An air cylinder swings a frame. It has an eye at each end, and each eye turns on one of these pins, which stands out from one side of its support.

- Datum: the support's flat face. The eye's middle lies 18 mm out from it. The eye is 16 mm wide with a 12 mm bore.
- One support is an aluminium boss, 34 mm across, with an M12 thread about 22 mm long that is open at its far end.
- The other is a 14 mm thick crank with a slot 12.4 mm wide. There the pin must clamp anywhere along the slot and be reset with hand tools.
- The same pin must fit both places.
- Load: 620 N across the pin at the eye, reversing with every swing.
- The eye must turn freely and stay on.
- Needed: 800 a year.

One pin for two supports means a threaded stud behind a collar. The collar is 10 mm thick, which puts the eye's middle at 18 mm, and it is drawn tight against the support. Two flats, 22 mm apart, let an open spanner hold it from the side.

The M12 stud is 34 mm long. In the crank it passes 14 mm of metal, a 2.5 mm washer and a 14.4 mm lock nut, 30.9 mm in all.

The shank is 11.96 mm thick and 16.2 mm long, so a washer on its end keeps the eye on with 0.2 mm of play. An M8 thread in the end takes that washer's screw.

The weakest section is the 9.4 mm thread relief. If the collar carried nothing, 620 N x 21.5 mm would put about 164 MPa at its far end. That load reverses, so I choose 42CrMo4, turned, with the flats milled.

The part in OpenSCAD (millimetres):

```openscad
// Cylinder pin.

$fn = 96;

LEAD_IN = 0.5;
PITCH = 1.25;  // M8
CYLINDER_X = 95;
CRANK_FRONT = 113;
ROD_END_W = 16;

// the swing cylinder's two pins
PIN_D = 12;
PIN_COLLAR_D = 26;
PIN_FLATS = 22;
PIN_STUD = 34;
PIN_RELIEF = [9.4, 3.5];  // diameter, length
PIN_FLOAT = 0.2;
PIN_TAP = 17;
PIN_COLLAR = CRANK_FRONT - CYLINDER_X - ROD_END_W / 2;
PIN_END = PIN_COLLAR + ROD_END_W + PIN_FLOAT;

eps = 0.01;

// A flat-bottomed hole, from z = 0 down.
module sunk(d, depth) {
    translate([0, 0, -depth])
        cylinder(d = d, h = depth + eps);
}

// A thread at its major diameter, with the tap drill's run-out under it.
module tapped(d, depth, pitch) {
    sunk(d, depth);
    sunk(d - pitch, depth + 2.5 * pitch);
}

// A body of revolution about z through corners [diameter, z].
module spun(profile) {
    rotate_extrude()
        polygon([for (p = profile) [p[0] / 2, p[1]]]);
}

// One for each eye of the swing cylinder. Its collar bears on z = 0,
// and an open spanner holds its flats from the side.
module cylinder_pin() {
    d = PIN_D - 0.04;
    neck = PIN_RELIEF[0];
    relief = PIN_RELIEF[1];

    difference() {
        intersection() {
            spun([
                [0, -PIN_STUD],
                [PIN_D - 2, -PIN_STUD],
                [PIN_D, 1 - PIN_STUD],
                [PIN_D, -relief],
                [neck, -relief],
                [neck, 0],
                [PIN_COLLAR_D, 0],
                [PIN_COLLAR_D, PIN_COLLAR - 2],
                [17, PIN_COLLAR - 1],
                [17, PIN_COLLAR],
                [d, PIN_COLLAR],
                [d, PIN_END - LEAD_IN],
                [d - 2 * LEAD_IN, PIN_END],
                [0, PIN_END]
            ]);
            translate([-PIN_COLLAR_D, -PIN_FLATS / 2, -PIN_STUD - 1])
                cube([2 * PIN_COLLAR_D, PIN_FLATS, PIN_STUD + PIN_END + 2]);
        }
        translate([0, 0, PIN_END])
            tapped(8, PIN_TAP, PITCH);
    }
}

cylinder_pin();
```
